- Covers a white 3 mm LED in the nose of a toy drone and lets its light out, so that the child sees which end is the front.
- Seat: a flat floor at the bottom of a recess about 6.4 mm wide, turned 15° outward from straight ahead.
- Hole in that floor: 3.7 mm, running straight fore and aft through a 1.0 mm wall.
- The LED's tip stands 1.2 mm behind the floor, on the hole's axis.
- It must sit at the right angle without a jig and come through knocks.
- Two in each aircraft, 400,000 a year.

Clear PC is tough enough for a part at the very front, and a polished mould gives it its finish. The lens is a 5 mm disc, 0.7 mm thick, with a flat rim that rests on the recess floor and takes the glue away from the light's path.

A 3.6 mm stem centres it in the hole. The stem points straight back while the disc is turned 15°, so the lens seats fully only when it is turned the right way. It reaches 0.9 mm behind the disc and stops 0.3 mm short of the LED, so the two never touch.

The front is a dome of 3.2 mm radius that rises 0.6 mm and gathers the LED's light forward. The left and right lamps use the same lens, turned half round.

The model, in CadQuery:

```python
"""Lamp lens. A dome with a flat rim, which lies on the floor of its recess."""

import math
import cadquery as cq

LAMP_TURN = 15
LENS_D = 5
LENS_RIM = 0.7
LENS_STEM = (3.6, 1.6)
LAMP_DOME = (3.2, 0.6)  # radius and rise of a lens's dome


def tan(angle):
    return math.tan(math.radians(angle))


def polar(radius, angle):
    return radius * math.cos(math.radians(angle)), radius * math.sin(math.radians(angle))


def lamp_slab(front, back):
    """All that lies between two planes parallel to the recess floor. The origin is the middle of the disc's front face, under the dome and 0.7 ahead of the floor; the nose is toward -y."""
    slab = [(u, u * tan(LAMP_TURN) + v) for u, v in ((-6, front), (6, front), (6, back), (-6, back))]
    return cq.Workplane("XY").polyline(slab).close().extrude(8, both=True)


rim = cq.Workplane("XZ").circle(LENS_D / 2).extrude(3, both=True).intersect(lamp_slab(0, LENS_RIM))

dome = (
    cq.Workplane("XY")
    .sphere(LAMP_DOME[0])
    .translate((*polar(LAMP_DOME[0] - LAMP_DOME[1], 90 + LAMP_TURN), 0))
    .intersect(lamp_slab(-1, 0))
)

# the stem that centres it in the hole
stem = (
    cq.Workplane("XZ", origin=(0, LENS_STEM[1], 0))
    .circle(LENS_STEM[0] / 2)
    .extrude(LENS_STEM[1] + 1)
    .faces(">Y")
    .chamfer(0.3)
    .intersect(lamp_slab(LENS_RIM, 8))
)

result = rim.union(dome).union(stem)
```
